Body of a 25 bar rotary valve. z runs back from the sealing plane; angles start at the horizontal, 90° up.

In front, a stator sits on the body's end face, located by two 2.5 mm pins at radius 15.9, 15° and 165°. An M38 × 1 collar holds it and reaches back to z 5.5. A mounting plate with a 38.3 mm hole fills z 6 to 8.

Inside turn a 25 mm rotor and a shaft head, up to z 10.5, whose O-ring seals in a 27 mm bore. Behind it come a thrust bearing (18 mm, to z 16) and disc springs (20 mm, to z 21) that push back with 660 N. The 9.96 mm shaft runs in two 10 × 19 × 5 bearings, ahead of a wheel at z 34.

Behind, a drive mount, 62 across with a 35 mm bore, starts at z 14. Three M4 studs (0°, 180°, 270°) and a 3 mm pin (90°) lie at radius 26.5. Solvent may seep in. 240 a year.

Everything here is concentric, so the body is turned from 6061-T6 bar.

The nose has 4 mm of M38 × 1 thread, a relief, then a plain 38 mm pilot for the plate. A 62 mm flange, 6 mm thick, fills the space between plate and mount, with three 4.5 mm holes and a reamed pin hole. A 34.96 mm spigot centres the mount.

Inside, the bore steps down with the parts. The 27 mm pocket has a coned mouth that eases the O-ring in. A 20.3 mm bore holds the springs and ends at z 21. An 11 mm lip shields the bearings, whose seat is 0.01 mm under size and starts at z 23.5.

The 660 N pulls on the 26 mm boss round the springs: 207 mm² of wall, so 3 MPa. The boss ends at z 34, where the wheel begins. Two reamed holes in the end face hold the stator's pins.

The model, in build123d:

```python
"""Small housing."""

import math
from typing import NamedTuple
from build123d import *

UP = (0, 0, 1)


class ValveSize(NamedTuple):
    thread: float  # of nose and collar, pitch 1
    collar: float
    head: float
    head_high: float
    rotor: float
    land: float  # its sealing face, across
    groove: float  # its width
    port_circle: float
    face_circle: float  # where the passages meet the rotor
    ports: int
    first_port: float  # degrees from the housing's x
    pin_circle: float
    weep: tuple  # radius and angle of the drain
    disc: float  # thickness of a disc spring
    stack: float  # five of them, as fitted
    bar: float

    @property
    def pocket(self):
        return self.rotor + 2


SMALL = ValveSize(38, 41, 32, 16, 25, 16, 1.5, 10, 5, 6, 90, 15.9, (13.6, 240), 0.8, 5, 25)
NOSE_THREAD = 4
VALVE_NOSE = 8
HOUSING_BACK = 14
VALVE_FLANGE = 62
VALVE_STUD_CIRCLE = 26.5
MOUNT_BORE = 35
MOUNT_SPIGOT = 3
BEARING_BOSS = 26
BEARING_LIP = 11
STATOR_PIN = 2.5
STATOR_PIN_ANGLES = (15, 165)
SHAFT_HEAD = 10.5
ROTOR_POCKET = 11.5
THRUST_T = 5.5
BEARING_SEAT = 23.5
DISC_SPRING, SPRING_TOP = (10.2, 20), SHAFT_HEAD + THRUST_T  # bore and outside
BEARING_PRESS, PIN_PRESS = 0.01, 0.02  # seats (K7) and pin holes are that much under size
BASED = (Align.CENTER, Align.CENTER, Align.MIN)


class Holes(NamedTuple):
    """A pattern of like holes.

    kind: cut (by the laser), drill, flat (bottomed), ream, bore, sink (a cone), chamfer (of a bore's mouth), tap, port (tapped, with a flat
    sealing floor) or the clinch nut that they take.
    """

    kind: str
    d: float
    depth: float
    spots: list
    along: tuple
    pitch: float = 0
    blind: bool = False

    @property
    def core(self):
        return round((self.d - self.pitch) * 20 + 0.01) / 20

    @property
    def core_depth(self):
        return self.depth + 2 * self.pitch * self.blind + 0.2 * (self.kind == "port")


def drill(patterns):
    """Cuts the hole patterns from the part in hand; a blind thread has its core hole run on."""
    for h in patterns:
        with Locations(*[Plane(spot, z_dir=h.along).location for spot in h.spots]):
            if h.kind == "sink":
                Cone(h.d / 2, 0, h.depth, align=BASED, mode=Mode.SUBTRACT)
            elif h.kind == "chamfer":
                Cone(h.d / 2 + h.depth, h.d / 2, h.depth, align=BASED, mode=Mode.SUBTRACT)
            else:
                Cylinder(h.d / 2, h.depth, align=BASED, mode=Mode.SUBTRACT)
            if h.pitch and h.blind:
                Cylinder(h.core / 2, h.core_depth, align=BASED, mode=Mode.SUBTRACT)


def half_section(outside, inside=None):
    """The sketch of a turned piece: (r, z) along its outside, and along its bore the same way."""
    inside = inside or [(0, outside[0][1]), (0, outside[-1][1])]
    with BuildSketch(Plane.XZ) as section:
        Polygon(*outside, *reversed(inside), align=None)
    return section.sketch


def polar(r, degrees, z=0):
    return (r * math.cos(math.radians(degrees)), r * math.sin(math.radians(degrees)), z)


def at_z(z, spots):
    return [(x, y, z) for x, y in spots]


VALVE_STUDS, MOUNT_PIN, MOUNT_PIN_AT = [polar(VALVE_STUD_CIRCLE, a)[:2] for a in (0, 180, 270)], 3, (0, VALVE_STUD_CIRCLE)


def stator_pins(size):
    return [polar(size.pin_circle, a)[:2] for a in STATOR_PIN_ANGLES]


def housing_section(size):
    nose, relief, flange, pocket = size.thread / 2, size.thread / 2 - 0.8, VALVE_FLANGE / 2, size.pocket / 2
    spigot, spigot_end, boss, end = MOUNT_BORE / 2 - 0.02, HOUSING_BACK + MOUNT_SPIGOT, BEARING_BOSS / 2, BEARING_SEAT + 10.5
    outside = [
        (nose - 0.7, 0), (nose, 0.7), (nose, NOSE_THREAD), (relief, NOSE_THREAD), (relief, NOSE_THREAD + 2),
        (nose, NOSE_THREAD + 2), (nose, VALVE_NOSE), (flange - 0.3, VALVE_NOSE), (flange, VALVE_NOSE + 0.3),  # a plain pilot in the plate
        (flange, HOUSING_BACK - 0.3), (flange - 0.3, HOUSING_BACK), (spigot, HOUSING_BACK), (spigot, spigot_end - 0.5),
        (spigot - 0.5, spigot_end), (boss, spigot_end), (boss, end - 0.5), (boss - 0.5, end),
    ]
    springs, floor, bearing = DISC_SPRING[1] / 2 + 0.15, SPRING_TOP + size.stack, (19 - BEARING_PRESS) / 2
    lip = BEARING_LIP / 2  # shields the bearings, clear of their inner rings
    front = [
        (pocket + 0.8, 0), (pocket, 1.4), (pocket, ROTOR_POCKET), (springs + 0.3, ROTOR_POCKET), (springs, ROTOR_POCKET + 0.3),
        (springs, floor), (lip, floor), (lip, BEARING_SEAT - 0.4), (7.5, BEARING_SEAT - 0.4),
    ]
    return outside, front + [(7.5, BEARING_SEAT), (bearing, BEARING_SEAT), (bearing, end - 0.5), (bearing + 0.5, end)]  # two 6800 bearings


def housing_holes(size):
    flange = HOUSING_BACK - VALVE_NOSE
    return [
        Holes("ream", STATOR_PIN - PIN_PRESS, 5.3, at_z(0, stator_pins(size)), UP, blind=True),
        Holes("drill", 4.5, flange, at_z(VALVE_NOSE, VALVE_STUDS), UP),
        Holes("ream", MOUNT_PIN - PIN_PRESS, flange, [(*MOUNT_PIN_AT, VALVE_NOSE)], UP),
    ]


size = SMALL

with BuildPart() as housing:
    revolve(half_section(*housing_section(size)), Axis.Z)
    drill(housing_holes(size))

result = housing.part
```
